- Fixes the round end of a sheet-steel gear guard to the flat top of a machine head.
- Guard: 1.5 mm steel wall, 65 mm outside radius about the gear's axis, standing on the head. It weighs under 0.5 kg and has a second fixing at its far end.
- Head: an M5 thread, 77 mm from the same axis. The screw's head is 8.5 mm across and needs a socket key from above.
- Load: someone may lift by the guard, 100 N at this fixing.
- Guard and fixing are painted together.
- One per machine, 1,000 a year.

All this needs is a flat ear on the guard's foot. I laser-cut it from 3 mm S235 and weld it to the guard before painting.

Its inner edge is an arc of 65 mm radius, so it lies against the wall without a gap and the weld stays short. The 5.5 mm hole sits at 77 mm, which leaves nearly 8 mm between screw head and wall for the weld and the key. The ear ends 11 mm beyond the hole, with 2 mm corners.

Lifting with 100 N bends it over the 12 mm from screw to wall: 1,200 N mm on a section 22 mm wide and 3 mm thick is 36 MPa. In the guard's own 1.5 mm sheet it would be four times that, so the ear is thicker than the wall.

The part in FreeCAD (millimetres):

```python
"""Guard tab."""

import FreeCAD as App
import Part
from FreeCAD import Vector

CLEAR = {3: 3.4, 4: 4.5, 5: 5.5, 6: 6.6, 8: 9}
GUARD_R = 65
TAB_W, TAB_T, TAB_END, TAB_SCREW_R = 22, 3, 11, 77
guard_r = GUARD_R
screw_r = TAB_SCREW_R

tab = Part.makeBox(screw_r + TAB_END, TAB_W, TAB_T, Vector(0, -TAB_W / 2, 0))
corners = [
    e for e in tab.Edges
    if e.BoundBox.ZLength > TAB_T / 2
    and abs(e.CenterOfMass.x - (screw_r + TAB_END)) < 0.01
]
tab = tab.makeFillet(2, corners)

# the cylinder's seam is turned to -x, clear of the tab's inner face
guard = Part.makeCylinder(guard_r, TAB_T + 2, Vector(0, 0, -1))
guard.rotate(Vector(0, 0, 0), Vector(0, 0, 1), 180)
screw = Part.makeCylinder(CLEAR[5] / 2, TAB_T + 2, Vector(screw_r, 0, -1))

result = tab.cut(guard).cut(screw).removeSplitter()
Part.show(result)
```
